A drone's battery pack slides home under two spring contacts. Design the plate that each spring lands on; with two per pack we need 60,000 a year.

Lengths run back from the pack's front end, heights from the lid's top face. The spring is 3.4 mm wide, presses down with 1.2 N and comes to rest 3.0 mm back. The pack arrives front end first, so the spring has to climb onto the plate each time. A circuit board passes 1.6 mm above the lid.

The plate feeds a small protection board inside the pack. That board's front face is 2.05 mm back, its top edge 1.5 mm below the lid's top, and its components begin 3.5 mm below. A slot through the lid leads there, 3.7 mm wide, from 1.75 to 2.55 mm back. Current is 2.2 A in flight and 5.6 A at full power. It must stay clean through several changes a lesson.

One bent strip can be both contact and lead, which saves a joint. Brass conducts well, bends without cracking and solders. It is stamped in a progressive die and plated with gold over nickel, so the rubbed face does not tarnish.

The strip is 3.6 mm wide, to suit the slot and carry the whole spring, and 0.25 mm thick. That is 0.9 mm², so 5.6 A makes 6 A/mm² over a path of less than 10 mm.

The flat part lies on the lid from 7.6 to about 2.4 mm back, which gives a good face for glue. At the front it turns down with a 0.3 mm inside radius. This rounded edge faces the spring as the pack slides in, and lets it climb the 0.25 mm from the lid onto the plate without catching. The leg reaches 3.2 mm below the lid's top: it overlaps the protection board by 1.7 mm for soldering and stops 0.3 mm above the components.

The model, in build123d:

```python
"""Battery terminal."""

import math
from functools import cache
from build123d import *

TERMINAL_W = 3.6
TERMINAL_T = 0.25
TERMINAL_Y = (5.5, 11.3)
TERMINAL_LEG = 3.2
TERMINAL_BEND = 0.3


def strip(start, heading, steps, thickness, radius):
    """The outline of a bent strip from its middle line; steps: (straight length, degrees turned after it)."""
    at, way, left, right = Vector(*start), Vector(1, 0).rotate(Axis.Z, heading), [], []
    across = lambda d: Vector(-d.Y, d.X) * thickness / 2
    for length, turn in steps:
        for side, edges in ((1, left), (-1, right)):
            edges.append(Edge.make_line(at + across(way) * side, at + way * length + across(way) * side))
        at += way * length
        if turn:
            centre = at + Vector(-way.Y, way.X) * math.copysign(radius + thickness / 2, turn)
            for side, edges in ((1, left), (-1, right)):
                edges.append(Edge.make_three_point_arc(*(centre + (at + across(way) * side - centre).rotate(Axis.Z, turn * f) for f in (0, 0.5, 1))))
            at, way = centre + (at - centre).rotate(Axis.Z, turn), way.rotate(Axis.Z, turn)
    return Face(Wire([*left, Edge.make_line(left[-1] @ 1, right[-1] @ 1), *right, Edge.make_line(right[0] @ 0, left[0] @ 0)]))


TERMINAL_STEPS = [(TERMINAL_Y[1] - TERMINAL_Y[0] - TERMINAL_BEND - TERMINAL_T, -90), (TERMINAL_LEG - TERMINAL_BEND, 0)]


@cache
def make_battery_terminal():
    """Lies on the lid, whose top is z = 0; its leg goes down to the protection module. y runs forward, and the pack's front end is at y = 13.1."""
    with BuildPart() as terminal:
        with BuildSketch(Plane.YZ):
            add(strip((TERMINAL_Y[0], TERMINAL_T / 2), 0, TERMINAL_STEPS, TERMINAL_T, TERMINAL_BEND))
        extrude(amount=TERMINAL_W / 2, both=True, dir=(1, 0, 0))
    return terminal.part


result = make_battery_terminal()
```
